An eight-sided equipment box on top of a passenger drone needs a removable cover that keeps rain out and lets a parachute leave upward through a separate peel-off hatch. From the box's centre the walls' outer faces are 610 mm away, and a foam seal holds the cover 2.2 mm above their rims; the parachute's canister, 376 mm in diameter with a 404 mm rim, reaches 2 mm above the wall rims, and four cables must rise freely from it out to anchors at 535 mm radius, at 67.5° and every 90° on. Antennas with 10 mm studs stand at (0, -480), (0, 310), (±495, -310) and (±510, 295), twelve latches pull the edge down, and mass is tight; twelve a year.

At more than 1.2 m across, the cover's weight depends on sheet thickness, so I use 0.8 mm 5052, laser-cut, folded and painted: about 2.3 kg.

A sheet that thin needs edges. A 12 mm skirt is folded down on all eight sides; it stiffens the rim, sheds water outside the walls and centres the cover with 0.5 mm of play. The skirts stop short of the corners, so neighbouring folds do not collide.

The parachute's way out is a 380 mm hole, just larger than the canister. The sheet around it can rest on the canister's 404 mm rim, which supports the middle. Four channels, 50 mm wide, run from the hole out to 570 mm radius. They pass beyond the anchors, so the cables rise without having to tear metal. Their corners are rounded to 20 mm.

Six 10.5 mm holes take the antenna studs.

The part in CadQuery (millimetres):

```python
"""Lid, drawn upside down about the box's centre: its top face lies at z = 0, its skirt rises to +z, and y runs opposite to the box's."""

import math
import cadquery as cq

ARMS = 8
FIRST_ARM = 22.5
BOX_FLAT = 610
LID_T = 0.8
SKIRT = 12
LID_PLAY = 0.5
HATCH_D = 380
CHANNEL_W, CHANNEL_R = 50, 570  # the lid is open from the hatch to beyond each anchor, so the bridle rises clear of it
MASTS = ((0, -480), (0, 310))
DOMES = ((495, -310), (510, 295))
STUD_D = 10


def tan(degrees):
    return math.tan(math.radians(degrees))


SIDES = (1, -1)
SECTOR = 360 / ARMS
AERIALS = [(x, -y) for x, y in MASTS] + [(s * x, -y) for s in SIDES for x, y in DOMES]


def flange(flat, width, t, height):
    """A bend with a plain flap; the inner radius is one thickness."""
    s = math.sqrt(0.5)
    return (
        cq.Workplane("YZ")
        .moveTo(flat, 0)
        .threePointArc((flat + 2 * t * s, 2 * t * (1 - s)), (flat + 2 * t, 2 * t))
        .lineTo(flat + 2 * t, 2 * t + height)
        .lineTo(flat + t, 2 * t + height)
        .lineTo(flat + t, 2 * t)
        .threePointArc((flat + t * s, t * (2 - s)), (flat, t))
        .close()
        .extrude(width / 2, both=True)
        .faces(">Z")
        .edges("|Y")
        .fillet(4)
    )


def make_hatch():
    """The parachute's opening with its four channels."""
    return (
        cq.Workplane("XY")
        .circle(HATCH_D / 2)
        .extrude(LID_T)
        .union(cq.Workplane("XY").rect(2 * CHANNEL_R, CHANNEL_W).extrude(LID_T))
        .union(cq.Workplane("XY").rect(CHANNEL_W, 2 * CHANNEL_R).extrude(LID_T))
        .edges("|Z")
        .fillet(CHANNEL_W / 2 - 5)
    )


def make_lid():
    flat = BOX_FLAT + LID_PLAY - LID_T
    width = 2 * flat * tan(SECTOR / 2) - 6
    lid = (
        cq.Workplane("XY")
        .polygon(ARMS, 2 * flat / math.cos(math.radians(SECTOR / 2)))
        .extrude(LID_T)
        .cut(make_hatch())
        .rotate((0, 0, 0), (0, 0, 1), FIRST_ARM)
    )
    skirt = flange(flat, width, LID_T, SKIRT - 2 * LID_T)
    for k in range(ARMS):
        lid = lid.union(skirt.rotate((0, 0, 0), (0, 0, 1), SECTOR * k))
    holes = cq.Workplane("XY").pushPoints(AERIALS).circle((STUD_D + 0.5) / 2).extrude(5)
    return lid.cut(holes)


result = make_lid()
```
